An inductive switch that finds a lifting ram's home position hangs from the side of a carriage web on this part. Take the web's lower front corner as datum. The switch's axis lies 113 mm in front and 18 mm below; M6 threads in the web's outer face lie 37 and 67 mm behind and 27 mm above. The switch is M12 x 1 with a threaded body 60 mm long, weighs 45 g with its two nuts, each 6 mm high, and must reach 49 mm inward from the web's outer face to stop 1 mm from its target. A shelf plate begins 94 mm behind the datum. The carriage brakes sideways at 5 m/s². Each of the 60 loaders built a year has one.

Of the 60 mm body, 49 mm point inward and one nut takes 6 mm on the outside. That leaves 5 mm for the tab, so I use 3 mm S235 sheet.

Thin sheet must not let the switch swing into its target. Braking pushes the switch with 0.045 x 5 = 0.23 N. Over the 157 mm to the nearest screw, even at the narrow end's 32 mm width, the tab gives 0.23 x 157³ / (3 x 210,000 x 72) = 0.020 mm, against a gap of 1 mm.

The outline is a slanting arm that widens from the switch toward the web and ends 15 mm short of the shelf plate. A 12.5 mm hole takes the switch and two 6.6 mm holes the screws. The tab stays flat, so the laser finishes it.

The model, in build123d:

```python
"""Home tab."""

from functools import cache
from build123d import *

def grid(us, vs):
    return [(u, v) for u in us for v in vs]


CLEAR = {4: 4.5, 5: 5.5, 6: 6.6, 8: 9, 10: 11, 12: 13.5, 16: 17.5}
TAB_T = 3
SWITCH_HOLE = 12.5
HOME_AT, HOME_SCREWS = (-420, 2090), grid((-270, -240), (2135,))
ORIGIN = ((0, 0),)
CUT = Mode.SUBTRACT


def spot(axis, h, u=0, v=0):
    return Vector({"x": (h, u, v), "y": (u, h, v), "z": (u, v, h)}[axis])


def across(axis, h):
    return Plane(spot(axis, h), x_dir=spot(axis, 0, 1, 0), z_dir=spot(axis, -1 if axis == "y" else 1))


def rod(axis, d, ends, at=ORIGIN, mode=Mode.ADD):
    with Locations(*[across(axis, sum(ends) / 2).location * Pos(u, v) for u, v in at]):
        Cylinder(d / 2, abs(ends[1] - ends[0]), mode=mode)


def bore(axis, d, ends, at=ORIGIN):
    rod(axis, d, ends, at, CUT)


def pull(sketch, axis, ends, mode=Mode.ADD):
    extrude(across(axis, ends[0]) * sketch, amount=abs(ends[1] - ends[0]), dir=spot(axis, ends[1] - ends[0]).normalized(), mode=mode)


def polygon(points, radius=0):
    with BuildSketch() as sketch:
        Polygon(*points, align=None)
        if radius:
            fillet(sketch.vertices(), radius)
    return sketch.sketch


def shifted(points, by):
    return [(u + by[0], v + by[1]) for u, v in points]


@cache
def make_home_tab():  # about its switch
    screws = shifted(HOME_SCREWS, (-HOME_AT[0], -HOME_AT[1]))
    y, z = screws[1]
    with BuildPart() as tab:
        pull(polygon([(-16, -16), (30, -16), (y + 12, z - 14), (y + 12, z + 14), (y - 60, z + 14), (-16, 16)], 4), "x", (0, TAB_T))
        bore("x", SWITCH_HOLE, (0, TAB_T))
        bore("x", CLEAR[6], (0, TAB_T), screws)
    return tab.part


result = make_home_tab()
```
